A round plastic cap closes the motor end of a robot's shoulder, and this gasket keeps splashes and wiping water out of the joint between them. The cap's rim has an outside radius of 68 mm and a wall of 2.5 mm. It faces a flat machined land on the casting, from about 62 to 68 mm radius. Four screw bosses of the cap, 7.5 mm in diameter on a radius of 60.5 mm, stand on lugs level with this land and hold the rim 1 mm off it. The cap comes off for service, and the gasket should stay in place meanwhile. We need 600 a year.

The bosses fix the squeezed height at 1 mm, so the gasket only has to be thicker than that and soft. Foam 1.5 mm thick is squeezed by a third, which takes up an uneven moulded rim without bending it between four screws. It must be closed-cell foam: open cells squeezed so little would soak up water and let it through.

The ring's outside follows the cap at 68 mm radius. Its width is 3.2 mm: it covers the whole 2.5 mm wall, and its inner edge, at 64.8 mm, still passes the bosses, which reach out to 64.25 mm. A wider ring would creep under the bosses and spoil their stop.

It is cut from self-adhesive sheet on a steel-rule die, and sticks to the casting when the cap is lifted. It needs no screw holes, since the screws stand inside it.

The model, in FreeCAD:

```python
"""Shoulder cap gasket, unsqueezed. It lies on the casting's land at z = 0; Cover counts its levels from the cap's rim instead."""

import FreeCAD as App
import Part
from FreeCAD import Vector

J2_RADII = (78, 68)
GASKET = (3.2, 1.5, 1)  # width, thickness free and squeezed

radius = J2_RADII[1]
thickness = GASKET[1]

outer = Part.makeCylinder(radius, thickness)
inner = Part.makeCylinder(radius - GASKET[0], thickness + 2, Vector(0, 0, -1))

result = outer.cut(inner)
Part.show(result)
```
